An electric cylinder has a body built of stacked sections, 63.5 mm square, held by four long M6 screws on a 49 mm square. Design the section around the brake. Datum: its lower face, on the cylinder's axis.

- Its neighbours' faces are 46.5 mm apart. Each has a round pilot, 57.9 mm across and 2 mm long, that enters this part.
- The brake is 56 mm across and lies from 15.5 to 44.5 mm up. An encoder board, 40 x 20 mm, sits below it.
- Three motor leads, 1.6 mm thick, pass beside the brake at 118° from x.
- Two thin switch leads enter through the +y side at x = 16.5, 11.5 mm up, in a sleeve 6.5 mm across.

The cylinder's 2,000 N and the screws' clamp pass through it. A sheet cover slides over the outside. Four on each machine, so 160 a year.

Brake and pilots together ask for a straight bore of 58 mm through a 63.5 mm square. That leaves 2.75 mm at the middle of each side and full corners for the screws. Between a 6.6 mm screw hole and the bore there is still 2.35 mm.

Thin sides are enough: about 1,200 mm² of metal remains in section, so 2,000 N is under 2 MPa. The screws' clamp weighs more: at 10 kN from each M6, 40,000 N adds about 33 MPa, still far below the alloy's yield of some 240 MPa. I mill it from square 6061-T6 bar, which is light and carries the brake's heat to the outside.

The bore is cut from one side in one set-up, so both pilots sit on one axis. A 0.5 mm lead-in at each end helps them in.

The brake leaves only 1 mm around it, too little for the leads. A 7 mm hole, centred on the bore's edge at 118°, opens a groove for them along the full length. A 6.5 mm cross hole takes the switch leads' sleeve. Anodising protects the surface.

The model, in CadQuery:

```python
"""Brake housing."""

import math
import cadquery as cq


def sin(degrees):
    return math.sin(math.radians(degrees))


def cos(degrees):
    return math.cos(math.radians(degrees))


SIDES = (-1, 1)  # left, right
LEAD_IN = 0.5
CLEAR = {3: 3.4, 4: 4.5, 5: 5.5, 6: 6.6, 8: 9, 10: 10.5}  # ISO 273
CASE = 63.5
CASE_R = 3
TIE = 49
TIES = [(x * TIE / 2, y * TIE / 2) for x in SIDES for y in SIDES]
BRAKE_HOUSING_Z, SHIELD_Z = 57.5, 104  # joints of the body
BRAKE_ROOM = 58
LEAD_ANGLE = 118
LEAD_R = 29
LEAD_W = 7
SWITCH_X = 16.5
SWITCH_HOLE = 6.5
SWITCH_HOLE_Z = 69

BRAKE_HOUSING_L = SHIELD_Z - BRAKE_HOUSING_Z
SWITCH_HOLE_AT = (SWITCH_X, CASE / 2, SWITCH_HOLE_Z - BRAKE_HOUSING_Z)

housing = (
    cq.Workplane("XY")
    .box(CASE, CASE, BRAKE_HOUSING_L, centered=(True, True, False))
    .edges("|Z")
    .fillet(CASE_R)
    .faces(">Z")
    .workplane(origin=(0, 0, 0))
    .hole(BRAKE_ROOM)
)
housing = housing.edges("%CIRCLE").edges(cq.selectors.RadiusNthSelector(-1)).chamfer(LEAD_IN)
housing = (
    housing.faces(">Z")
    .workplane(origin=(0, 0, 0))
    .pushPoints(TIES)
    .hole(CLEAR[6])
    .pushPoints([(LEAD_R * cos(LEAD_ANGLE), LEAD_R * sin(LEAD_ANGLE))])
    .hole(LEAD_W)
)
# passes the home switch's plug
switch_hole = cq.Workplane("XZ", origin=SWITCH_HOLE_AT).circle(SWITCH_HOLE / 2).extrude(CASE / 4)

result = housing.cut(switch_hole)
```
